The pull handle of a wheeled pipe-welding frame needs a hinge on the frame's end plate. The plate is 10 mm thick and upright, with a 9 mm hole for a screw from behind, and 4 mm dowels 8.5 mm above and below it that stand out 5 mm.

The pivot is horizontal, level with the hole, parallel to the plate and 31 mm in front of it. On it turns the handle's flat tongue: 10 mm thick, rounded to 9.1 mm about a 6.2 mm eye. The handle swings from hanging down to straight up, and must stay where it is put.

The tongue sits in a 25 mm tube that begins 14.5 mm from the pivot, and the hinge must clear this tube throughout the swing. The operator lifts with 450 N. The hinge lives outdoors in mud and rain. 400 pieces a year.

A round bar with a slot across its end does the job, so the fork is turned from 42CrMo4, then milled, drilled and powder-coated. At 25 mm diameter and 40 mm length it clears the handle's tube by 2 mm when that hangs and by 5.5 mm when it points straight out.

The slot is 10.6 mm wide for the 10 mm tongue. An M6 screw crosses it, free in one cheek and threaded in the other, and tightening it draws the cheeks together and pinches the tongue. Without shims it could not be relied on to do so: the cheeks are 7.2 mm thick and only 11 mm long from the slot's floor to the screw, so closing the 0.6 mm of play takes more than 10 kN, and an M6 screw of class 8.8 gives about 9 kN. The powder fills only part of that play. Stainless shim washers, 6 x 12 mm and in steps of 0.1 mm, therefore go on the screw between tongue and cheeks, until no more than 0.1 mm of play is left between the coated parts. Closing that takes at most 8 kN, reckoned with cheeks that don't give at the root, and leaves 1 kN to pinch the tongue. At a friction of 0.15 this holds 2 · 0.15 · 1000 N · 4.6 mm = 1.4 N·m, and the handle's 0.5 kg pull with 0.8 N·m when it points straight out. When the coat has worn and the handle sags, another shim goes in. The screw's head sits in an 11 mm counterbore. The slot's floor lies 11 mm from the pivot and clears the tongue's rounded end by 1.9 mm.

At the plate, 450 N · 31 mm = 14 N·m tries to tip the fork about its edge, which puts about 1.2 kN on the screw. An M8 thread, 11 mm deep, holds that, and its drill point stops 3 mm short of the slot. Two blind holes take the dowels, which keep the fork from turning.

CAD program (FreeCAD, mm):

```python
"""Handle fork. z = 0 lies against the plate and z points away from it; x points up."""

import FreeCAD as App
import Part
from FreeCAD import Vector

SIDES = (-1, 1)  # below, above the screw
EDGE = 0.5
DRILL_POINT = 0.3  # of the drill's diameter
PITCH = {6: 1, 8: 1.25, 10: 1.5, 12: 1.75, 14: 2, 16: 2}  # ISO 261
CLEAR = {6: 6.6, 8: 9, 10: 11, 12: 13}
TUBE_D = 25
FORK_L, FORK_PIVOT, FORK_CHAMFER, FORK_SEAT, FORK_SEAT_D = 40, 31, 2, 7.5, 11
FORK_ROOT, FORK_SLOT, FORK_TAP = 20, 10.6, (11, 15)
DOWEL_D = 4
DOWEL_AT = 8.5
DOWEL_HOLE = 6
DOWELS = [side * DOWEL_AT for side in SIDES]


def peg(d, start, end):
    """A pin along y at the height of the pivot."""
    return Part.makeCylinder(d / 2, end - start, Vector(0, start, FORK_PIVOT), Vector(0, 1, 0))


def blind_hole(d, depth):
    point = Part.makeCone(d / 2, 0, DRILL_POINT * d, Vector(0, 0, depth))
    return Part.makeCylinder(d / 2, depth).fuse(point)


def tapped(d, depth, drilled):
    """A blind tapped hole from z = 0 up, with its drill's point."""
    core = round(d - PITCH[d], 1)
    return Part.makeCylinder(d / 2, depth).fuse(blind_hole(core, drilled))


r = TUBE_D / 2
fork = Part.makeCylinder(r, FORK_L)
fork = fork.makeChamfer(EDGE, [e for e in fork.Edges if abs(e.CenterOfMass.z) < 0.01])
fork = fork.makeChamfer(FORK_CHAMFER, [e for e in fork.Edges if abs(e.CenterOfMass.z - FORK_L) < 0.01])

fork = fork.cut(tapped(8, *FORK_TAP))
for x in DOWELS:
    fork = fork.cut(blind_hole(DOWEL_D, DOWEL_HOLE).translated(Vector(x, 0, 0)))

fork = fork.cut(Part.makeBox(2 * TUBE_D, FORK_SLOT, FORK_L, Vector(-TUBE_D, -FORK_SLOT / 2, FORK_ROOT)))  # shims on the screw take up the tongue's play

fork = fork.cut(peg(6, -TUBE_D, 0))  # M6
fork = fork.cut(peg(CLEAR[6], 0, TUBE_D))
fork = fork.cut(peg(FORK_SEAT_D, FORK_SEAT, TUBE_D))

result = fork.removeSplitter()
Part.show(result)
```
